- Protects three motor leads on the arm of a quadcopter, under the propeller.
- The leads are 2 mm thick, side by side at 2.2 mm spacing, with their centres 2.2 mm above the arm.
- The arm is flat and 11 mm wide. About 100 mm of it is free between the motor and a plug.
- A strip is already fixed along the arm, 65 mm long and 1 mm high. It is 7.5 mm wide above 0.7 mm height and 6.8 mm below 0.35 mm, with sloping sides between.
- It has to come off and go back on by hand, many times.
- Dry outdoor use; 8,000 a year are needed.

Three leads take 6.4 mm of width and reach 3.2 mm above the arm. A channel 7.4 mm wide inside, with its roof at 3.4 mm, clears them. With 1 mm walls it measures 9.4 x 4.4 mm outside and stays within the arm.

The section is the same all along, so it is extruded in PVC and sawn to the strip's 65 mm. PVC is springy enough at 1 mm for the walls to open about 0.4 mm a side as they pass the strip.

Each wall ends in a 0.35 mm barb that hooks under the strip. The barb slopes at 45 degrees on both flanks, so the cover pulls off as it pushes on. The inside is 0.1 mm narrower than the strip, which keeps it from rattling. The outer top corners have a 1.5 mm radius.

The model, in CadQuery:

```python
"""Wire cover."""

import cadquery as cq

COVER_L = 65
COVER_W = 9.4
COVER_H = 4.4
COVER_WALL = 1
COVER_BARB = 0.35

inner = COVER_W / 2 - COVER_WALL

# Open below. Each wall ends in a barb, which slopes both ways so that the cover comes off again.
side = [
    (inner, 0),
    (inner - COVER_BARB, COVER_BARB),
    (inner, 2 * COVER_BARB),
    (inner, COVER_H - COVER_WALL),
]
cavity = (
    cq.Workplane("YZ")
    .polyline(side + [(-y, z) for y, z in reversed(side)])
    .close()
    .extrude(COVER_L / 2, both=True)
    .edges("|X and >Z")
    .fillet(0.5)
)

result = (
    cq.Workplane("XY")
    .box(COVER_L, COVER_W, COVER_H, centered=(True, True, False))
    .edges("|X and >Z")
    .fillet(1.5)
    .edges("|X and <Z")
    .fillet(0.3)
    .cut(cavity)
)
```
